The foot of a mast on a concrete screed stands in a steel block and is held there by a cross pin, 16 mm thick and 60 mm long, in a block 64 mm deep. On one of the machine's two blocks the pin moves in a slot 78 mm long and 24 mm high, which is packed with grease. There it turns in two bronze slides; the front one ends 0.6 mm behind the block's front face, and only a cover can keep it in. The block's front face is 114 x 50 mm, with two M6 threads on its mid-height, 98 mm apart. Something has to close that face, keep slurry out and stop the pin if it works loose, yet come off quickly when the mast is taken out. One pattern should serve both blocks, 400 a year in all.

Only a loose pin, the front slide and the grease ever push on this part. The slide carries no load along the pin, and spent grease gets out through a rubber boot round the mast, so a flat plate will do. It is laser-cut from 3 mm S235 and powder-coated.

It covers the whole front face, 114 x 50 mm with 3 mm corners, and so closes the long slot as well as a plain pin hole. Being symmetric, it fits both blocks and can't be put on the wrong way round.

The two 6.6 mm holes are 98 mm apart. Their middles lie 10 mm beyond the slot's ends, which leaves a land for a film of sealant between grease and screw. At 3 mm the plate stays flat between the screws when it is drawn down on that film. The pin is 4 mm shorter than the block is deep, so it doesn't press on the cover in normal work. Two screws give access to it.

The model, in OpenSCAD:

```openscad
// Shoe cover.

$fn = 96;

MAST_Y = -640;
SCRAPER_Y = MAST_Y + 32;
SHOE_SIZE = [114, 2 * (SCRAPER_Y - MAST_Y), 50];
SHOE_BOLTS = [98, 32];
COVER_T = 3;
CLEAR_6 = 6.6;
CORNER_R = 3;
eps = 0.01;

COVER_SCREWS = [for (s = [1, -1]) s * SHOE_BOLTS[0] / 2];

// Holes that go down from places: (x, y) on a plate of this thickness.
module holes(diameter, depth, places) {
    for (p = places)
        translate([p[0], p[1], -eps])
            cylinder(d = diameter, h = depth + 2 * eps);
}

// keeps the pin in and closes the shoe's front
module cover() {
    difference() {
        linear_extrude(COVER_T)
            offset(r = CORNER_R)
                square([SHOE_SIZE[0] - 2 * CORNER_R, SHOE_SIZE[2] - 2 * CORNER_R], center = true);
        holes(CLEAR_6, COVER_T, [for (x = COVER_SCREWS) [x, 0]]);
    }
}

cover();
```
